Background: a driverless truck finds its way with a laser that stands ahead of its mast top, clear of the lifting gear. This part carries it there.

Sizes are in mm, forward from the front pair of fixing threads.

- Two lugs on the mast have outer faces 760 apart. Each has two M8 threads on one level, at 0 and 70 behind.
- The laser's axis is 265 forward on the centre line. Its body is 116 across and weighs 1.4 kg.
- It stands on a steel plate that will be welded to this part. The plate also carries a 1.1 kg scanner on two cheeks, which reach 362 forward. Everything together weighs about 7 kg, without this part.
- Sheaves and a hose pulley rise between the lugs and come 93 forward.
- The laser has to be levelled fore and aft when it is fitted.
- Indoors, with the shocks of floor joints. 100 a year.

The lifting gear fills the space between the lugs, so the support has to go round it. One strip of S355, 45 x 8 mm, is cut flat with its holes and bent to a hoop. It needs no joint until the plate is welded in.

The strip stands on edge. The 7 kg that it carries hang about 0.3 m ahead of the bolts, and its own 3.8 kg about 0.2 m, which makes some 28 N m over two arms. Each has 8 × 45² / 6 = 2,700 mm³, so the stress is about 5 MPa. The depth is there to keep the laser steady when the truck crosses a joint.

Its ends lie against the outside of the lugs, straight for about 108 mm, so that both bolts have a flat seat. From there the arms slope in to a short front, whose inner face is 397 mm forward, 35 mm past the scanner's cheeks. The 9 mm holes leave the M8 bolts some play. Over 70 mm that lets the hoop tilt about 0.8 degrees forward or back, to level the laser.

CAD program (CadQuery, mm):

```python
"""Sensor hoop. x = 0 is the centre line; y runs backward, with the front pair of threads at y = 1210.
z = 0 is the strip's lower edge, which stands HOOP_Z above the floor; the heights in HOOP_BOLTS also count from the floor."""

import cadquery as cq

CLEAR = {3: 3.2, 4: 4.5, 5: 5.5, 6: 6.6, 8: 9, 10: 11, 12: 13.5, 16: 17.5}
HOOP, HOOP_T, HOOP_Z, HOOP_H = [(-388, 1300), (-388, 1165, 80), (-120, 805, 200), (120, 805, 200), (388, 1165, 80), (388, 1300)], 8, 2870, 45
HOOP_BOLTS = [(1210, 2892), (1280, 2892)]


def beside(path, t):
    """The path that runs t to the left of a path of corners (u, v, radius)."""
    ways = [(cq.Vector(*b[:2]) - cq.Vector(*a[:2])).normalized() for a, b in zip(path, path[1:])]
    out = []
    for c, a, b in zip(path, [ways[0], *ways], [*ways, ways[-1]]):
        step = cq.Vector(-(a + b).y, (a + b).x) * (t / (1 + a.dot(b)))
        out.append((c[0] + step.x, c[1] + step.y, *(r - t if a.cross(b).z > 0 else r + t for r in c[2:])))
    return out


def band(path, t, height):
    """A bent sheet: one face follows the path, the metal lies to its left."""
    corners = [*path, *reversed(beside(path, t))]
    body = cq.Workplane("XY").polyline([c[:2] for c in corners]).close().extrude(height)
    for u, v, r in (c for c in corners if len(c) > 2):
        body = body.edges(cq.selectors.NearestToPointSelector((u, v, height / 2))).fillet(r)
    return body


bolts = (
    cq.Workplane("YZ")
    .pushPoints([(y, z - HOOP_Z) for y, z in HOOP_BOLTS])
    .circle(CLEAR[8] / 2)
    .extrude(400, both=True)
)

result = band(HOOP, HOOP_T, HOOP_H).cut(bolts)
```
